Four of these join a drone's landing legs to the underside of its body. One part should serve left and right, front and rear.

Datum: a point on the flat underside, centred between four M5 threads on a 40 mm square. The leg is a 20 mm aluminium tube. Its axis passes through the datum and slants 39.3° from vertical, in a plane parallel to two sides of the square. Measured along that axis, the tube's end lies at 14 mm. M4 cross bolts pass at 46 and 57 mm, square to that plane, with room for 29 mm of grip.

In a hard landing, 405 N act upward at a point 127 mm out in the direction of the slant and 102 mm to one side. The part gets wet, muddy and sprayed. 12,000 a year; keep it light.

The slanted bore, flange and gussets make this a moulding, and landing shocks call for PA6-GF30. It is symmetrical about the leg's plane, so the same part suits all four corners.

The landing force has a lever of 163 mm, which gives 66 N·m at the flange. A barrel of 27 mm outside and 20.4 mm inside has 1,300 mm³, so it sees about 50 MPa before the gussets help. Gussets on all four sides spread this into a flange of 52 × 56 mm, at least 5.3 mm thick. Drop tests must confirm it in damp nylon.

The bore needs draft, which would leave the tube loose. Four narrow strips without draft therefore hold it at 20.2 mm across, with ramps to lead it in. A small shoulder stops it at 14 mm.

Pads 29 mm apart give the cross bolts square seats. A pocket cores out the lump where barrel and flange meet.

The model, in build123d:

```python
"""Leg socket."""

import math
from functools import cache
from build123d import *

DRAFT, LEAST_DRAFT = 1.0, 0.6
CLEAR = {3: 3.4, 4: 4.5, 5: 5.5}
SEAT_W, SEAT_FIT, SEAT_RAMP = 6, 0.1, 4  # undrafted strips that bear on the tube in a socket, with a lead-in
SKID_D = 20
LEG_LEAN, LEG_RAKE = 21, 34
LEG_SEAT, LEG_SOCKET_LENGTH, LEG_SOCKET_D, LEG_BOLTS = 14, 64, 27, (46, 57)
LEG_FLANGE, LEG_FLANGE_T, LEG_SCREW_PITCH, LEG_PAD = (54, 52), 5.3, 40, 14.5


def tan(angle):
    return math.tan(math.radians(angle))


def sin(angle):
    return math.sin(math.radians(angle))


def cos(angle):
    return math.cos(math.radians(angle))


def whole(half):
    """An outline from its half at +x."""
    return [*half, *[(-x, y) for x, y in reversed(half) if x]]


def rect(w, h, x=0, y=0):
    return [(x - w / 2, y - h / 2), (x + w / 2, y - h / 2), (x + w / 2, y + h / 2), (x - w / 2, y + h / 2)]


def anticlockwise(points):
    area = sum(a[0] * b[1] - a[1] * b[0] for a, b in zip(points, [*points[1:], points[0]]))
    return list(points) if area > 0 else list(reversed(points))


def grown(points, by):
    """The outline with each side moved outward."""
    corners = [Vector(p) for p in anticlockwise(points)]
    moved = []
    for k, corner in enumerate(corners):
        a, b = ((q - p).normalized().cross(Vector(0, 0, 1)) for p, q in ((corners[k - 1], corner), (corner, corners[(k + 1) % len(corners)])))
        moved.append(tuple(corner + (a + b) * (by / (1 + a.dot(b))))[:2])
    return moved


def sketch(points, plane=Plane.XY, r=0):
    face = Face(Wire.make_polygon(anticlockwise(points)))
    return plane * (face.fillet_2d(r, face.vertices()) if r else face)


def prism(points, z0, z1, draft=0, r=0, plane=Plane.XY):
    """The outline at z0, narrowing toward z1 by the draft."""
    if not draft:
        return Solid.extrude(sketch(points, plane.offset(z0), r), plane.z_dir * (z1 - z0))
    less = abs(z1 - z0) * tan(draft)
    ends = sketch(points, plane.offset(z0), r), sketch(grown(points, -less), plane.offset(z1), r and r - less)
    return Solid.make_loft([end.outer_wire() for end in ends], ruled=True)


def rod(d, z0, z1, at=(0, 0), draft=0, plane=Plane.XY):
    """A round boss or hole of diameter d at z0, narrowing toward z1 by the draft."""
    base = Plane(plane.from_local_coords((*at, z0)), plane.x_dir, plane.z_dir * (1 if z1 > z0 else -1))
    height = abs(z1 - z0)
    return Solid.make_cone(d / 2, d / 2 - height * tan(draft), height, base) if draft else Solid.make_cylinder(d / 2, height, base)


def both(*solids):
    return [s for solid in solids for s in (solid, solid.mirror(Plane.YZ))]


ALONG_X = Plane.YZ
ALONG_Y = Plane((0, 0, 0), x_dir=(1, 0, 0), z_dir=(0, -1, 0))  # sketch in x and z; heights count toward -y
LEG_SLANT = math.degrees(math.acos(cos(LEG_LEAN) * cos(LEG_RAKE)))
LEG_AXIS = Plane((0, 0, 0), x_dir=(1, 0, 0), z_dir=(0, sin(LEG_SLANT), -cos(LEG_SLANT)))
LEG_SCREWS = rect(LEG_SCREW_PITCH, LEG_SCREW_PITCH)


def seat_strip(start, end, height):
    """A strip along x that stands out of a socket's drafted wall; the ramp before its start leads the tube in."""
    side = [(start - SEAT_RAMP, height + 1), (start, height), (end, height), (end, height + 4), (start - SEAT_RAMP, height + 4)]
    return prism(side, -SEAT_W / 2, SEAT_W / 2, plane=ALONG_Y)


def leg_bore(end=LEG_SOCKET_LENGTH + 1):
    strip = Rot(0, 90, 0) * seat_strip(SEAT_RAMP + 1 - LEG_SOCKET_LENGTH, 1 - LEG_SEAT, SKID_D / 2 + SEAT_FIT)
    bore = rod(SKID_D + 4 * SEAT_FIT, LEG_SEAT, end, draft=-LEAST_DRAFT) - [Rot(0, 0, a) * strip for a in range(0, 360, 90)]
    return Location(LEG_AXIS) * (bore + rod(SKID_D - 1.2, LEG_SEAT, -12, draft=DRAFT))


def leg_relief():
    """Cores out the lump where barrel, flange and gusset meet."""
    return prism(rect(7, 2.6, 0, -LEG_SOCKET_D / 2 - 1), 0, LEG_SEAT + 2, DRAFT, 1, LEG_AXIS)


@cache
def make_leg_socket(drilled=True):
    long, wide = (size / 2 for size in LEG_FLANGE)
    thick = LEG_FLANGE_T + wide * tan(LEAST_DRAFT)
    r, end = LEG_SOCKET_D / 2, LEG_SOCKET_LENGTH
    with BuildPart() as socket:
        add(prism(whole([(0, -long - 1), (wide - 4, -long), (wide, 4 - long), (wide, long - 4), (wide - 4, long), (0, long + 1)]), 0, -thick))
        add(prism(whole([(0, -thick), (wide, -LEG_FLANGE_T), (wide, 1), (0, 1)]), -40, 40, plane=ALONG_Y), mode=Mode.INTERSECT)
        barrel = Solid.revolve(sketch([(0, -15), (r, -15), (r, end - 0.15), (r - 3.5, end), (0, end)], Plane.XZ), 360, Axis.Z)
        add(barrel.moved(Location(LEG_AXIS)).split(Plane.XY, Keep.BOTTOM))
        # Gussets on all four sides of the leg, and pads for the cross bolts
        blade = prism(rect(3, 50, 0, 12), 0, wide, LEAST_DRAFT, plane=ALONG_X)
        blade &= prism([(r - 3, -5), (wide - 1, -5), (wide - 1, 8), (r - 1, 30), (r - 3, 30)], -5, 5, plane=ALONG_Y)
        add(both((Location(LEG_AXIS) * blade).split(Plane.XY.offset(-1), Keep.BOTTOM)))
        add(prism([(-long, -2), (long, -2), (40, -30), (16, -38)], -1.5, 1.5, plane=ALONG_X))
        for s in LEG_BOLTS:
            add([rod(10, 0, k * LEG_PAD, tuple(LEG_AXIS.z_dir * s)[1:], 2, ALONG_X) for k in (1, -1)])
        add([leg_bore(), leg_relief()], mode=Mode.SUBTRACT)
        add([rod(CLEAR[4], -20, 20, tuple(LEG_AXIS.z_dir * s)[1:], plane=ALONG_X) for s in LEG_BOLTS], mode=Mode.SUBTRACT)
        if drilled:
            add([rod(CLEAR[5], 0, -thick - 1, at) for at in LEG_SCREWS], mode=Mode.SUBTRACT)
    return socket.part


result = make_leg_socket()
```
